- Fixed half of the steering bearing of a vehicle drive wheel, and the gear it steers against. 300 a year.
- Datum: the deck's flat underside; depths run downward.
- Deck: eight M8 screws from above on a 220 mm circle, the first at 0°.
- Inner half: forty 10 mm balls on a 178 mm circle, centres 12.5 mm down, loaded from both sides. Its two seals, 181.7 mm over the free lips, wipe this part at 3.5 to 5.5 and 19.5 to 21.5 mm.
- Two pinions of module 3, 22 teeth, 20°, on 165 mm centres; they must turn four times per steering turn. Their teeth lie between 7 and 23 mm down.
- A limit sector hangs underneath on four M5 screws, on the 220 mm circle at 10° and 28° each side of 270°.
- A turning plate lies 25 mm down.
- Loads: 7,850 N upward, 2,400 N sideways at the floor 303 mm down, 220 Nm steering. Dusty floors.

The raceway needs a hard skin on a tough core, and the teeth a strong steel, so I take 42CrMo4. A rolled ring is turned, drilled and hobbed, then the raceway is induction hardened and ground.

Four turns per steering turn makes 88 teeth, 270 mm over the tips. The steering load is 220 / 0.132 = 1,670 N on about 15 mm of shared tooth width.

The ring is 22 mm high, which leaves 3 mm over the plate. Its teeth stop at 20 mm. The deck face, 252 mm across, stands 2 mm above them and lies inside the 256.5 mm root circle, so the hob runs out freely and the teeth stay off the deck.

The raceway is a pointed arch of 5.3 mm radius, so each ball can bear at four points and one row takes thrust both ways and tilting. The 181 mm bore gives the seal lips 0.35 mm of press per side. The M8 threads are blind, 14 mm deep, and the M5 threads come from below between them.

CAD program (CadQuery, mm):

```python
"""Outer ring. z = 0 is its underside, 22 mm below the deck, and z runs up: the deck face is at z = 22."""

import math
import cadquery as cq

MOUTH_BREAK = 0.3
POINT = 140  # drill point
PITCH = {3: 0.5, 4: 0.7, 5: 0.8, 6: 1.0, 8: 1.25}


def polar(radius, angle):
    return radius * math.cos(math.radians(angle)), radius * math.sin(math.radians(angle))


def bolt_circle(diameter, count):
    return [polar(diameter / 2, 360 * k / count) for k in range(count)]


def tip_d(gear):
    module, teeth, _ = gear
    return module * (teeth + 2)


def core_d(d):
    return round(d - PITCH[d] + 0.01, 1)


def core_depth(d, depth):
    """How deep the drill goes under a blind thread."""
    return depth + 3 * PITCH[d]


RING_H, RING_LIFT = 22, 3  # the outer ring stands 3 higher than the inner
RING_EDGE = 0.5
RING_GEAR = (3, 88, 0.1)  # module, teeth, backlash
BALL_D = 10
BALL_PCD = 178
BALL_Z = 12.5  # above the plate
RACE_R, RACE_PLAY = 5.3, 0.02  # gothic arch for four-point contact
OUTER_BORE = 181
TEETH_W, MOUNT_FACE_D = 20, 252
MOUNT_PCD = 220
SECTOR_SCREWS = [polar(MOUNT_PCD / 2, -90 + a) for a in (-28, -10, 10, 28)]
OUTER_RING = [(OUTER_BORE, 0), (tip_d(RING_GEAR), 0), (tip_d(RING_GEAR), TEETH_W), (MOUNT_FACE_D, TEETH_W),
              (MOUNT_FACE_D, RING_H), (OUTER_BORE, RING_H)]
# d, at, z, way, depth, edge
OUTER_RING_HOLES = [(8, bolt_circle(MOUNT_PCD, 8), RING_H, -1, 14, MOUTH_BREAK),
                    (5, SECTOR_SCREWS, 0, 1, 9, 0)]


def turned(section):
    """Revolves a half section of (diameter, z) points about the z axis."""
    return (
        cq.Workplane("XZ")
        .polyline([(d / 2, z) for d, z in section])
        .close()
        .revolve(360, (0, 0, 0), (0, 1, 0))
    )


def hole_cutter(d, way, depth, edge):
    """One hole of a pattern, from z = 0 into the part; a thread is plain, at its major diameter."""
    core, drilled = core_d(d), core_depth(d, depth)
    wall = [(d, 0), (d, depth)]
    if edge:
        wall[:1] = [(d + 2 * edge, 0), (d, edge)]
    wall += [(core, depth), (core, drilled)]
    floor = drilled + core / 2 / math.tan(math.radians(POINT / 2))
    return turned([(w, way * z) for w, z in [(0, 0), *wall, (0, floor)]])


def flank(gear):
    """(radius, half the tooth's angle) from root to tip."""
    module, teeth, backlash = gear
    pitch_r = module * teeth / 2
    base_r = pitch_r * math.cos(math.radians(20))
    low, high = pitch_r - 1.25 * module, pitch_r + 1.05 * module
    thickness = math.pi * module / 2 - backlash
    involute = lambda r: math.sqrt((r / base_r) ** 2 - 1) - math.acos(base_r / r)
    radii = [low + (high - low) * k / 4 for k in range(5)]
    return [(r, math.degrees(thickness / 2 / pitch_r + involute(pitch_r) - involute(r))) for r in radii]


def gear_outline(gear):
    """Involute teeth of 20 degrees, the first on the x axis."""
    _, teeth, _ = gear
    side, step = flank(gear), 360 / teeth
    root, tip = side[0], side[-1]
    outline = cq.Workplane("XY").moveTo(*polar(root[0], -root[1]))
    for k in range(teeth):
        middle = k * step
        outline = (
            outline
            .spline([polar(r, middle - a) for r, a in side[1:]], includeCurrent=True)
            .lineTo(*polar(tip[0], middle + tip[1]))
            .spline([polar(r, middle + a) for r, a in side[-2::-1]], includeCurrent=True)
            .threePointArc(polar(root[0], middle + step / 2), polar(root[0], middle + step - root[1]))
        )
    return outline.close()


def tooth_gaps(gear, width):
    """What the hob takes from a blank."""
    module, _, _ = gear
    blank = cq.Workplane("XY").circle(tip_d(gear) / 2 + module).extrude(width)
    return blank.cut(gear_outline(gear).extrude(width))


RACE_SHIFT = (RACE_R - BALL_D / 2 - RACE_PLAY) / math.sqrt(2)


def race_flank():
    """(radius, height above the balls' centre) of the floor, middle and lip of one flank of the raceway."""
    first = math.degrees(math.asin(RACE_SHIFT / RACE_R))
    spots = [polar(RACE_R, angle) for angle in (first, (first + 80) / 2, 80)]
    return [(BALL_PCD / 2 + r - RACE_SHIFT, z - RACE_SHIFT) for r, z in spots]


def raceway(z):
    floor, middle, lip = race_flank()
    return (
        cq.Workplane("XZ")
        .moveTo(lip[0], z - lip[1])
        .threePointArc((middle[0], z - middle[1]), (floor[0], z))
        .threePointArc((middle[0], z + middle[1]), (lip[0], z + lip[1]))
        .close()
        .revolve(360, (0, 0, 0), (0, 1, 0))
    )


ring = (
    turned(OUTER_RING)
    .faces(">Z").edges().chamfer(RING_EDGE)
    .faces("<Z").edges(cq.selectors.RadiusNthSelector(0)).chamfer(RING_EDGE)
    .cut(raceway(BALL_Z - RING_LIFT))
)
for d, at, z, way, depth, edge in OUTER_RING_HOLES:
    cutter = hole_cutter(d, way, depth, edge)
    for x, y in at:
        ring = ring.cut(cutter.translate((x, y, z)))

result = ring.cut(tooth_gaps(RING_GEAR, TEETH_W))
```
